We need a piece that ties together the front of a push-together toy helicopter, 500,000 a year. It sits in the 8.2 mm slot between two side beams.

Take the front leg axle as datum, with x forward and z up. Three cross-shaped axles run across the slot, 4.8 mm over the tips with 1.8 mm arms:
- the leg axle at (0, 0), which this piece must stop from turning, or the legs swing;
- a frame tie at (16, 0), held against turning by the side beams;
- the canopy's tie at (24, 8), which may turn.

When a child leans on the model, the canopy's tie presses down with about 22 N for a few seconds. Spare places should take the kit's pins: 4.9 mm holes on an 8 mm pitch, counterbored 6.2 by 0.8 mm. Children push it on and pull it off by hand, indoors.

The three axles lie on an 8 mm grid, so the piece is an L-shaped beam, four holes along and one up, 7.4 mm wide. At 7.8 mm thick it leaves 0.2 mm each side in the slot.

Only the hole at the leg axle is cross-shaped. It grips two arm tips by 0.04 mm, and a slit into a window beside it lets the wall spring. The other holes are round, so the two ties slip through and don't fight over the angle. Two of them are spare.

The 22 N acts 8 mm beyond the frame tie. At that hole the stress is 22 × 8 × 3.7 / 171 mm⁴, about 4 MPa, and the thin rims beside the window see about 6 MPa. Both are little for ABS.

It is injection moulded and pulled along the holes, with 1° of draft from a middle parting. Pockets 3.2 mm deep in each face, between the round holes, keep the walls even.

The part in CadQuery (millimetres):

```python
"""Nose beam. From the leg axle, x runs forward and y up (the brief's z); z runs across the slot, from its middle."""

import math
import cadquery as cq

U = 8
PLAY = 0.2
THICK = U - PLAY
THIN = THICK / 2
WIDTH = 7.4
BORE, SEAT, SEAT_DEPTH = 4.9, 6.2, 0.8
AXLE = 4.8
ARM = 1.8
ARM_FILLET = 0.4
DRAFT = 1
GRIP = 0.04  # of an axle in a cross hole, on diameter
LAND, SNUG = 0.6, 0.02  # a cross hole bears on the tips of two arms, and is snug on their flanks
RELIEF, RELIEF_FILLET = 2, 0.4  # its other slot clears the axle, so that the wall can spring oval
MOUTH, MOUTH_DRAFT = 1, 3  # a hole is straight where it grips, and opens out at each end
SLIT = 1
RIM, RING, POCKET_DEPTH, POCKET_FILLET = 1.1, 7.2, 3.2, 0.3
NOSE_HOLES = [(0, 0), (1, 0), (2, 0), (3, 0), (3, 1)]


def cross_bore():
    """Section of a cross hole. Two lands grip the arms along x; those along y are clear."""
    lands = cq.Sketch().rect(U, LAND).circle((AXLE - GRIP) / 2, mode="s")
    return (
        cq.Sketch()
        .rect(U, ARM + SNUG)
        .rect(RELIEF, U)
        .circle(BORE / 2, mode="i")
        .clean()
        .vertices(">Y or <Y")
        .fillet(RELIEF_FILLET)
        .reset()
        .vertices(cq.selectors.BoxSelector((-ARM, -ARM, -1), (ARM, ARM, 1)))
        .fillet(ARM_FILLET)
        .reset()
        .face(lands, mode="s")
    )


def upright_cross_hole():
    """The room of a cross hole along z, which grips along y. Its mouths are drafted."""
    room = cq.Workplane("XY").placeSketch(cross_bore()).extrude(THIN - MOUTH)
    inner = room.faces(">Z").wires().val()
    flare = MOUTH * math.tan(math.radians(MOUTH_DRAFT))
    outer = inner.offset2D(flare, "intersection")[0].translate(cq.Vector(0, 0, MOUTH))
    mouth = cq.Solid.makeLoft([inner, outer], True)
    return (
        room.union(cq.Workplane(obj=mouth))
        .mirror("XY", union=True)
        .rotate((0, 0, 0), (0, 0, 1), 90)
    )


def pin_hole():
    """The room of a pin hole along z, with a seat for collar or lip in each face."""
    straight = THICK / 2 - SEAT_DEPTH - MOUTH
    slope = math.tan(math.radians(MOUTH_DRAFT))
    return (
        cq.Workplane("XZ")
        .polyline([
            (0, 0),
            (BORE / 2, 0),
            (BORE / 2, straight),
            (BORE / 2 + MOUTH * slope, straight + MOUTH),
            (SEAT / 2 - SEAT_DEPTH * slope, straight + MOUTH),
            (SEAT / 2, THICK / 2),
            (0, THICK / 2),
        ])
        .close()
        .revolve(360, (0, 0), (0, 1))
        .mirror("XY", union=True)
    )


def waisted():
    """The pocket between two neighbouring holes."""
    return (
        cq.Sketch()
        .rect(U, WIDTH - 2 * RIM)
        .push([(-U / 2, 0), (U / 2, 0)])
        .circle(RING / 2, mode="s")
        .reset()
        .clean()
        .vertices(">Y or <Y")
        .fillet(POCKET_FILLET)
        .reset()
    )


def sunk(section, depth):
    """The room of a drafted pocket in each face."""
    return (
        cq.Workplane("XY", origin=(0, 0, -THICK / 2))
        .placeSketch(section)
        .extrude(depth, taper=DRAFT)
        .mirror("XY", union=True)
    )


# A beam's outline through the holes at its ends and bends.
r = WIDTH / 2
end_x, end_y = NOSE_HOLES[-1][0] * U, NOSE_HOLES[-1][1] * U
body = (
    cq.Workplane("XY")
    .moveTo(0, -r)
    .lineTo(end_x, -r)
    .tangentArcPoint((end_x + r, 0), relative=False)
    .lineTo(end_x + r, end_y)
    .threePointArc((end_x, end_y + r), (end_x - r, end_y))
    .lineTo(end_x - r, r)
    .lineTo(0, r)
    .threePointArc((-r, 0), (0, -r))
    .close()
    .extrude(THICK / 2, taper=DRAFT)
    .mirror("XY", union=True)
)

for x, y in NOSE_HOLES[1:]:
    body = body.cut(pin_hole().translate((x * U, y * U, 0)))

pocket = sunk(waisted(), POCKET_DEPTH)
body = (
    body.cut(pocket.translate((1.5 * U, 0, 0)))
    .cut(pocket.translate((2.5 * U, 0, 0)))
    .cut(pocket.rotate((0, 0, 0), (0, 0, 1), 90).translate((end_x, end_y / 2, 0)))
)

# The cross hole opens through a slit into the window beside it.
window = waisted().push([(-U / 4, 0)]).rect(U / 2, SLIT).reset().clean()
body = body.cut(upright_cross_hole()).cut(sunk(window, THICK / 2).translate((U / 2, 0, 0)))

result = body
```
